This core carries the winding of a three-phase, two-pole, 60 Hz motor of 1.5 kW and leads its magnetic field round the rotor.

All radii are from the motor's axis.
- Housing: aluminium with a 135 mm bore, heated for assembly. The core must stay tight in it.
- Pin: 3 mm thick, fixed in the housing before the core slides in, reaching inward to 65 mm radius. It holds the core if the hot housing eases.
- Rotor: 71.2 mm across, 90 mm long.
- Winding: 24 slots, each with at least 75 mm² of room inside a 0.25 mm paper liner. Wire of 0.85 mm is drawn in from the bore.
- Torque: 12 N m at starting.
- 3,000 motors a year, one core in each.

An alternating field would drive eddy currents through solid steel, so the core is a stack of 180 stamped sheets, 0.5 mm thick, in M400-50A. It is 90 mm long, like the rotor.

The outside is 135.15 mm, 0.15 mm tight in the housing. A 3.2 mm keyway down to 64.5 mm radius slides over the pin. With the grip gone, the pin would hold 12 / 0.0675 = 178 N.

The bore is 72 mm, for an air gap of 0.4 mm a side; a wider gap would need more magnetising current. Slots run from 38 to 50 mm radius and widen from 5.8 to 9 mm, which leaves about 80 mm² inside the liner. Their 2.5 mm mouths let the wire in.

The slots' taper keeps the teeth parallel, 4.1 mm wide, so no part of a tooth saturates early. Teeth carry 9.4 / 4.1 = 2.3 times the gap's flux density. Two poles send much flux round the back: with 17.6 mm of steel there it is 36 / 17.6 = 2.0 times, and 2.5 times at the keyway.

CAD program (CadQuery, mm):

```python
"""Stator core."""

import math
import cadquery as cq

STATOR_D = 135
STATOR_TIGHT = 0.15
STATOR_BORE = 72
CORE_L = 90
SLOTS, SLOT_IN, SLOT_OUT, SLOT_W, SLOT_R, SLOT_MOUTH = 24, 38, 50, 9, 1.5, 2.5
KEYWAY_W, KEYWAY_DEPTH = 3.2, 3


def slot_shape():
    """A stator slot between parallel teeth, with its mouth into the bore."""
    mouth_x = STATOR_BORE / 2 - 1
    inner_w = SLOT_W - 2 * (SLOT_OUT - SLOT_IN) * math.tan(math.radians(180 / SLOTS))
    return (
        cq.Workplane("XY")
        .polyline(
            [
                (mouth_x, -SLOT_MOUTH / 2),
                (SLOT_IN, -SLOT_MOUTH / 2),
                (SLOT_IN, -inner_w / 2),
                (SLOT_OUT, -SLOT_W / 2),
                (SLOT_OUT, SLOT_W / 2),
                (SLOT_IN, inner_w / 2),
                (SLOT_IN, SLOT_MOUTH / 2),
                (mouth_x, SLOT_MOUTH / 2),
            ]
        )
        .close()
        .extrude(CORE_L / 2, both=True)
        .edges("|Z and >X")
        .fillet(SLOT_R)
    )


core = (
    cq.Workplane("XY")
    .circle((STATOR_D + STATOR_TIGHT) / 2)
    .circle(STATOR_BORE / 2)
    .extrude(CORE_L / 2, both=True)
)

slot = slot_shape().val()
for i in range(SLOTS):
    core = core.cut(cq.Workplane(obj=slot.rotate((0, 0, 0), (0, 0, 1), i * 360 / SLOTS)))

# stamped keyway: it slides over the housing's pin
keyway = cq.Workplane("XY").box(2 * KEYWAY_DEPTH, KEYWAY_W, CORE_L).translate((STATOR_D / 2, 0, 0))
core = core.cut(keyway)

result = core
```
